In a small servo gearbox, a wheel has to drive a pinion that sits well above it on the same axis, while a fixed post stands in between. Datum: the wheel's axis, Z = 0 at the lower end of the driving pinion; sizes in mm.

- Driving pinion: 11 teeth, module 0.3, 20 degrees, shift +0.6, tip 4.21, from Z = 0 to 2.15, 9.2 away. Reduction about 4.5 to 1.
- The post is 6.8 across and ends at Z = 4.4. A 2 mm pin rises from it.
- The driven pinion runs on that pin. Its lower end, from Z = 4.45 to 6.1, has 10 teeth of module 0.4, 20 degrees, shift +0.6, turned down to 4.4 across, and must be held there for good.
- Torque 0.35 N m in stall, a third of it at work.
- On the driving pinion's axis, other gears turn below Z = 0, above 2.2 (6.95 across) and above 6.55 (14.72 across).
- The housing leaves 17 across. Greased, closed.
- 50,000 a year.

The post rules out a flat wheel, so this one is a bell: teeth on a flange at the bottom, and a web over the post that holds the pinion. It is turned from 16MnCr5 bar, hobbed and case hardened.

The flange has 50 teeth and is 1.4 wide. In stall its teeth see 0.35 / 0.00754 = 46 N. They are shifted inward by 0.43 of the module, to suit the pinion's outward shift at 9.2 centres. The flange lies 0.4 above the gear below and 0.4 under the one above.

The bell is 9.4 outside and 7.4 inside. That leaves a 1.0 wall and 0.3 of room round the post.

The web is 1.5 thick and 0.2 clear of the post. Its broached hole follows the pinion's own teeth. It grips only their tips, 0.015 tight, while the flanks carry the torque. A heavier grip would close the pinion's bore further, and that has to be lapped out. The stub is held to 4.4 plus or minus 0.012, so the grip can fall to 0.003, too little to rely on. The stub therefore goes in with retaining compound, which holds it for good.

The part in CadQuery (millimetres):

```python
"""Second wheel. Z = 0 is the flange's underside, 0.4 above the lower end of the driving pinion."""

import math
import cadquery as cq

LEAD_IN = 0.3  # chamfer on the bell's upper edge


class Gear:
    def __init__(self, teeth, module, shift, addendum=1.0, thinning=0.02, pressure_angle=20):
        self.teeth = teeth
        self.module = module
        self.shift = shift
        self.thinning = thinning  # off each tooth, for backlash
        self.pressure_angle = pressure_angle
        self.pitch_d = module * teeth
        self.root_d = module * (teeth - 2.5 + 2 * shift)
        self.tip_d = round(module * (teeth + 2 * addendum + 2 * shift), 2)


WHEEL_2 = Gear(50, 0.3, -0.43, thinning=0.03)
PINION_2 = Gear(10, 0.4, 0.6, 0.9, 0.015)
WHEEL_2_W = 1.4
STUB_GRIP = 0.015
STUB_2_D = 4.4
EDGE = 0.1  # broken edges of small turned pieces
BELL_D, BELL_BORE, BELL_H, BELL_WEB = 9.4, 7.4, 5.7, 1.5  # the bell covers the post


def turned(*points):
    """A solid turned about Z from (diameter, z) points."""
    section = cq.Workplane("XZ").polyline([(d / 2, z) for d, z in points]).close()
    return section.revolve(360, (0, 0, 0), (0, 1, 0))


def tooth_gaps(gear, height):
    """All gaps of an involute spur gear that has a tooth on +X."""
    angle = math.radians(gear.pressure_angle)
    base_r, root_r, out_r = gear.pitch_d / 2 * math.cos(angle), gear.root_d / 2, gear.tip_d / 2 + 0.1 * gear.module
    half_tooth = (math.pi / 2 + 2 * gear.shift * math.tan(angle) - gear.thinning / gear.module) / gear.teeth

    def flank_point(r):
        roll = math.acos(min(base_r / r, 1))
        half_gap = math.pi / gear.teeth - half_tooth - (math.tan(angle) - angle) + (math.tan(roll) - roll)
        return r * math.cos(half_gap), r * math.sin(half_gap)

    involute = [flank_point(base_r + (out_r - base_r) * (k / 4) ** 1.5) for k in range(5)]
    flank = [flank_point(root_r), *involute]
    other = [(x, -y) for x, y in flank]
    gap = (
        cq.Workplane("XY")
        .moveTo(*flank[0])
        .lineTo(*flank[1])
        .spline(flank[2:], includeCurrent=True)
        .threePointArc((out_r, 0), other[-1])
        .spline(other[-2:0:-1], includeCurrent=True)
        .lineTo(*other[0])
        .threePointArc((root_r, 0), flank[0])
        .close()
        .extrude(height)
        .val()
    )
    return (
        cq.Workplane("XY")
        .polarArray(0, 180 / gear.teeth, 360, gear.teeth)
        .eachpoint(lambda loc: gap.moved(loc))
    )


def stub_pilot(pinion):
    """The drilled hole that a wheel's spline is broached from."""
    return math.ceil(pinion.root_d * 10 + 1.2) / 10


def stub_hole(pinion, stub_d, height):
    """A wheel's splined hole: a little tighter than the pinion's stub on its tips, size for size on its flanks, clear of its roots."""
    pilot = cq.Workplane("XY").circle(stub_pilot(pinion) / 2).extrude(height)
    return (
        cq.Workplane("XY")
        .circle((stub_d - STUB_GRIP) / 2)
        .extrude(height)
        .cut(tooth_gaps(pinion, height))
        .union(pilot)
    )


def disc_outline(gear, width):
    """(diameter, z) of a wheel's rim."""
    return [(gear.tip_d - 2 * EDGE, 0), (gear.tip_d, EDGE), (gear.tip_d, width - EDGE), (gear.tip_d - 2 * EDGE, width)]


BELL_OUTLINE = [*disc_outline(WHEEL_2, WHEEL_2_W), (BELL_D, WHEEL_2_W), (BELL_D, BELL_H - LEAD_IN), (BELL_D - 2 * LEAD_IN, BELL_H)]

web_z = BELL_H - BELL_WEB
result = (
    turned((0, web_z), (BELL_BORE, web_z), (BELL_BORE, EDGE), (BELL_BORE + 2 * EDGE, 0), *BELL_OUTLINE, (0, BELL_H))
    .cut(tooth_gaps(WHEEL_2, WHEEL_2_W))
    .cut(stub_hole(PINION_2, STUB_2_D, BELL_H))
)
```
